- Two ball-guide blocks can be screwed only from below, but a bore lies under them. This part joins them to the slide's body and sets their direction.
- Datum: middle of the face on the body; y along the slide.
- Blocks: 32 x 42 mm, centred y ±26.5, standing at z 3; M3 threads 4 deep on 25 x 20. Both must align to one edge on the +x side.
- Body: groove 17.08 wide, 3.7 deep, reference flank x 8.5; seat 31.6 wide; from z 1 up it is open to x 17.5. M3 threads at x ±12.5, y -50.5, 2.5 and 50.5. Pockets 5.9 mm across, 3.4 deep, under each block screw.
- Table moves above: wall at x 17.8, roof over the edge at z 6.5.
- Front block 510 N down, rear 390 N up; the same sideways, with 4.3 N m of roll.
- 1,000 a year.

What counts is that the blocks' edge runs parallel to the body's groove. I mill the carrier from 6061-T6 flat bar, underside first, and then finish the blocks' face and their shoulder in one pass.

The plate is 3 mm thick, 31.2 mm wide and 107 mm long, which reaches past the blocks to the outer screws. A rib below, 17 x 3.5 mm, stiffens it and lies against the groove's reference flank from end to end. It has 0.08 mm of play on the other side.

The shoulder at +x is 1.3 mm thick and 3 mm high, so it stays under the table's roof and 0.5 mm from its wall. Its foot reaches 1.8 mm below the blocks' face, which ties it to the plate's edge. All fourteen holes are plain 3.4 mm: eight for block screws from below, with heads in the pockets, and six for screws from above, ahead of, between and behind the blocks.

CAD program (CadQuery, mm):

```python
"""Guide carrier. Origin: middle of the face that lies on the housing. The blocks lie against its shoulder, and its rib against
the flank of the housing's groove, from end to end: so the blocks' edge runs parallel to that groove."""

import cadquery as cq

BREAK = 0.3
M3_CLEAR = 3.4
BLOCK_W = 32
BLOCK_SCREW_PITCH = (25, 20)
BLOCK_PITCH = 53
CARRIER_W = 31.2
CARRIER_L = 107
CARRIER_T = 3
CARRIER_SCREW_AT = 24
SHOULDER_W, SHOULDER_H, SHOULDER_FOOT = 1.3, 3, 1.8  # the blocks' reference edge, at +x; its foot reaches under their face
SHOULDER_X = BLOCK_W / 2 + SHOULDER_W
RIB_W = 17
RIB_H = 3.5


def grid(pitch, centre=(0, 0)):
    """The four corners of a hole pattern."""
    return [(centre[0] + i * pitch[0] / 2, centre[1] + j * pitch[1] / 2) for i, j in ((-1, -1), (1, -1), (1, 1), (-1, 1))]


def pair(pitch, centre=0):
    return [centre - pitch / 2, centre + pitch / 2]


BLOCK_YS = pair(BLOCK_PITCH)  # these three from the carrier's middle
BLOCK_SCREWS = [p for y in BLOCK_YS for p in grid(BLOCK_SCREW_PITCH, (0, y))]
CARRIER_SCREWS = [(x, y) for y in (BLOCK_YS[0] - CARRIER_SCREW_AT, *pair(2 * CARRIER_SCREW_AT, BLOCK_YS[1])) for x in pair(BLOCK_SCREW_PITCH[0])]

side, rib, foot, top = CARRIER_W / 2, RIB_W / 2, CARRIER_T - SHOULDER_FOOT, CARRIER_T + SHOULDER_H
carrier = (
    cq.Workplane("XZ")
    .polyline([(-side, CARRIER_T), (-side, 0), (-rib, 0), (-rib, -RIB_H), (rib, -RIB_H), (rib, 0), (side, 0), (side, foot),
               (SHOULDER_X, foot), (SHOULDER_X, top), (BLOCK_W / 2, top), (BLOCK_W / 2, CARRIER_T)])
    .close()
    .extrude(CARRIER_L / 2, both=True)
)
carrier = carrier.edges("<Z and |Y").chamfer(BREAK)
carrier = carrier.edges(">Z and |Y").edges("<X").chamfer(BREAK)
carrier = (
    carrier.copyWorkplane(cq.Workplane("XY", origin=(0, 0, CARRIER_T)))
    .pushPoints(BLOCK_SCREWS + CARRIER_SCREWS)
    .hole(M3_CLEAR, CARRIER_T)
)

result = carrier
```
